This part carries the rubber tyre that spins an ampoule in the flame. Heights are from the table top.

- Tyre: 60 mm outside, from 17.5 to 35.5, glued on; its bore can suit the hub.
- Shaft: 10 mm, from a shoulder at 10.5 up to 26. Torque 0.28 N m, 0.8 at most, 60 rpm.
- Bearing housing round the shaft: 26 mm across, top at 10.
- Fixed collar round the housing: 35 mm across, top at 8, with a rim 44 across and 2 high.
- The roller swings sideways by up to 1.8 mm; the collar doesn't.
- The star wheel's lower disc and floor plate come within 26.5 mm of the roller's axis, at heights 10 to 17. Its upper disc starts at 36 and comes within 27 mm; it has pockets 11.2 mm wide in its edge, and one faces the roller whenever the wheel rests.
- Liquid and glass splinters must not reach the bearings. The hub must come off from above.
- 20 a year.

Liquid thrown on the roller runs down the hub, so the hub has to shed it outside the collar. Its lower end is a skirt that hangs from 10.5 down to 4, overlapping the collar by 4 mm. The skirt's 40 mm bore leaves 2.5 mm all round, so 0.7 remains when the roller has swung fully. A groove 2 mm deep round the skirt makes drops fall off.

The flange is 50 mm across and clears the wheel by 1.5 mm. The tyre rests on it and is glued round a 36 mm core.

The 10 mm bore is blind, so nothing runs down the shaft from above. An M4 set screw grips the shaft, reached from the side through a 4.5 mm hole in the flange; once it is loosened and the roller swung back from the wheel, the hub lifts off, provided that a pocket of the upper disc faces it. The tyre then just brushes the pocket's rounded corners; anywhere else it would catch, as the disc is only 28.8 mm away and covers it by 1.2 mm. The screw's hole leads from the wet side into the bore, so the screw goes in with soft thread locker each time, which seals its thread. All of it is turned from 303 bar, which resists the spills.

CAD program (OpenSCAD, mm):

```openscad
// Roller hub.

$fn = 144;

TYRE_Z = 17.5;
TYRE_H = 18;
SPIN_CORE = 36;
SPIN_FLANGE_D = 50;
SPIN_FLANGE_Z = 4;
SPIN_HOUSING_TOP = 10;
UPSTAND_D = 35;
SPIN_ROOM = 2.5;
CLEAR_M4 = 4.5;
eps = 0.01;

// A stepped round body along Z. Outer corners are chamfered.
module turned(edge = 0.5) {
    flange = SPIN_FLANGE_D / 2;
    core = SPIN_CORE / 2;
    top = TYRE_Z + TYRE_H;
    rotate_extrude()
        polygon([
            [0, SPIN_FLANGE_Z],
            [flange - edge, SPIN_FLANGE_Z],
            [flange, SPIN_FLANGE_Z + edge],
            [flange, TYRE_Z - edge],
            [flange - edge, TYRE_Z],
            [core, TYRE_Z],
            [core, top - edge],
            [core - edge, top],
            [0, top]
        ]);
}

module groove(d0, d1, z, width) {
    rotate_extrude()
        translate([d0 / 2, z])
            square([(d1 - d0) / 2, width]);
}

// A hole that enters at the origin and goes down along -Z.
module hole(d, depth, lead = 0, point = false) {
    r = d / 2;
    rotate_extrude()
        polygon([
            [0, eps],
            [r + (lead > 0 ? lead + eps : 0), eps],
            [r, -lead],
            [r, -depth],
            [0, -depth - (point ? 0.3 * d : 0)]
        ]);
}

difference() {
    turned();
    groove(SPIN_FLANGE_D - 4, SPIN_FLANGE_D + 1, SPIN_FLANGE_Z + 2, 2); // drip groove

    translate([0, 0, SPIN_FLANGE_Z]) rotate([180, 0, 0]) {
        hole(UPSTAND_D + 2 * SPIN_ROOM, SPIN_HOUSING_TOP + 0.5 - SPIN_FLANGE_Z, lead = 0.5); // its skirt hangs over the upstand
        hole(10, 24);
        hole(9.8, 25, point = true);
    }

    translate([SPIN_FLANGE_D / 2, 0, TYRE_Z - 3.5]) rotate([0, 90, 0]) {
        hole(CLEAR_M4, 12, point = true);
        hole(4, SPIN_FLANGE_D / 2);
    }
}
```
